- Two of these links, one on each side of a crank, join it to the sliding carriage of an exoskeleton's hip or knee drive.
- Datum: the crank pin's axis; y runs to the slider's pin, 112 mm away.
- Both pins are 8 mm shoulder screws with a 5.2 mm shoulder. Each turns in a composite bush, 8 x 10 x 5, pressed into this part.
- Load: 2.35 kN peak, push or pull, shared by the pair.
- With the joint fully bent, a hub 35 mm across stands beside the link, its axis at x = -19.3, y = 41.
- At the ends of travel the link's crank end strikes a 12 mm rubber buffer, whose middle is then 14 mm from the pin's axis.
- It serves right and left legs.
- 480 a year.

A straight bar is the obvious link, but it would hit the hub. At 11 mm wide its edge lies 19.3 - 5.5 = 13.8 mm from the hub's axis, and the hub's radius is 17.5. I bow the bar 5 mm away from it, widest at y = 44, which leaves about 1 mm.

The bow costs some stress. Each link takes 1.18 kN. On 5 x 11 mm that is 21 MPa direct, plus 1,180 N x 5 mm on 101 mm³, or 58 MPa in bending. About 80 MPa is modest for 7075.

The thickness follows from the screws: 5 mm under a 5.2 mm shoulder leaves 0.2 mm of play. The round ends are 16 mm across, which gives 3 mm round each bush and meets the buffer at the required 14 mm. The profile is milled from plate, and both faces have the same lead-in chamfers, so one piece turned over serves either leg.

The model, in build123d:

```python
"""Long link."""

import math
from build123d import *

def sin(degrees):
    return math.sin(math.radians(degrees))


def cos(degrees):
    return math.cos(math.radians(degrees))


CRANK = 45
LINK = {"hip": 112, "knee": 112, "ankle": 92}
LINK_T, LINK_EYE, LINK_W, LINK_BOW, LINK_PIN = 5, 16, 11, 5, 8
CUT = Mode.SUBTRACT


def rounding(before, corner, after):
    """Start, middle and end of the arc that rounds a corner (x, y, radius)."""
    a, p, b = (Vector(*q[:2]) for q in (before, corner, after))
    if len(corner) < 3 or not corner[2]:
        return [p]
    u, v = (a - p).normalized(), (b - p).normalized()
    half = u.get_angle(v) / 2
    run = corner[2] * cos(half) / sin(half)
    return [p + u * run, p + (u + v).normalized() * (corner[2] / sin(half) - corner[2]), p + v * run]


def outline(*corners):
    """A face through corners (x, y) or (x, y, radius)."""
    arcs = [rounding(corners[k - 1], c, corners[(k + 1) % len(corners)]) for k, c in enumerate(corners)]
    edges = []
    for arc, following in zip(arcs, arcs[1:] + arcs[:1]):
        if len(arc) == 3:
            edges.append(Edge.make_three_point_arc(*arc))
        if (following[0] - arc[-1]).length > 1e-6:
            edges.append(Edge.make_line(arc[-1], following[0]))
    return Face(Wire(edges))


def disc(diameter, at=(0, 0)):
    return Face(Wire.make_circle(diameter / 2, Plane((*at, 0))))


def plane_at(axis, value):
    """Sketches across z take (x, y), across y (x, z), across x (y, z)."""
    return {"z": Plane.XY.offset(value), "y": Plane.XZ.offset(-value), "x": Plane.YZ.offset(value)}[axis]


WAY = {"x": Vector(1, 0, 0), "y": Vector(0, 1, 0), "z": Vector(0, 0, 1)}


def pad(sketches, start, end, axis="z", mode=Mode.ADD):
    """Extrudes one sketch, or several, from start to end along an axis."""
    faces = [plane_at(axis, start) * s for s in (sketches if isinstance(sketches, list) else [sketches])]
    extrude(faces, amount=end - start, dir=WAY[axis], mode=mode)


def pocket(sketches, start, end, axis="z"):
    pad(sketches, start, end, axis, CUT)


def holes(points, diameter, start, end, axis="z"):
    pocket([disc(diameter, p) for p in points], start, end, axis)


def cones(points, mouth, throat, face, inward, axis="z"):
    """90 degree countersinks or lead-ins on a face; inward is the way into the piece, 1 or -1."""
    add([Solid.make_cone(mouth / 2, throat / 2, (mouth - throat) / 2, Plane(plane_at(axis, face).from_local_coords(p), z_dir=WAY[axis] * inward)) for p in points], mode=CUT)


length = LINK["hip"]

eye, half, belly = LINK_EYE / 2, LINK_W / 2, CRANK - 1
with BuildPart() as link:
    pad(outline((eye, -eye, eye), (eye, 10, 20), (LINK_BOW + half, belly, 80), (half + 1, length - 16, 20), (eye, length - 7, 10), (eye, length + eye, eye), (-eye, length + eye, eye), (-eye, length - 5, 10),
                (1 - half, length - 16, 20), (LINK_BOW - half, belly, 80), (2 - half, 9.1, 12), (-eye, 2.6, eye), (-eye, -eye, eye)), -LINK_T / 2, LINK_T / 2)
    holes([(0, 0), (0, length)], LINK_PIN + 2, -LINK_T / 2, LINK_T / 2)
    for side in (1, -1):
        cones([(0, 0), (0, length)], LINK_PIN + 2.6, LINK_PIN + 2, side * LINK_T / 2, -side)

result = link.part
```
